The roof of a robot's head is a lid that staff pull off by hand to reach a screw, and this piece, glued under the middle of the lid, has to hold it in place without any fastener. It enters an opening 56 x 49 mm between foam-board walls with some glue in their corners, and the sensor's mount begins 5 mm below the lid. An antenna stands on the lid, and the two legs of its split pin, 1.75 mm across together, come down through the centre and are bent open underneath; lid and antenna weigh about 18 g, and one is built a year.

Foam board gives a little when pressed, so the piece can be its own catch. I cut it from 5 mm black board at 56.2 x 49.2 mm, which is 0.1 mm of squeeze on each side of the opening. Friction then holds a lid that weighs only 0.18 N. The fit will loosen as the edges wear, and how many openings it stands has to be tried.

The corners are chamfered by 3 mm. Without that they would meet the glue in the corners of the head, and the lid would not seat.

One thickness of board uses the 5 mm above the sensor's mount. A 2 mm hole in the middle passes the split pin, whose legs open against the underside and so hold antenna, lid and plug together. The piece is hidden, so it is not painted.

CAD program (CadQuery, mm):

```python
"""Roof plug."""

import cadquery as cq

T = 5
HEAD_W = 66
HEAD_D = 59
FACE_W = HEAD_W - 2 * T
ROOF_SQUEEZE, ROOF_CORNER = 0.1, 3  # the roof is a lid, whose plug is a push fit between the walls
ROOF_HOLE = 2  # for the split pin

result = (
    cq.Workplane("XY")
    .rect(FACE_W + 2 * ROOF_SQUEEZE, HEAD_D - 2 * T + 2 * ROOF_SQUEEZE)
    .extrude(T)
    .edges("|Z")
    .chamfer(ROOF_CORNER)  # clear of the glue in the corners
    .faces(">Z")
    .workplane(origin=(0, 0, T))
    .hole(ROOF_HOLE)
)
```
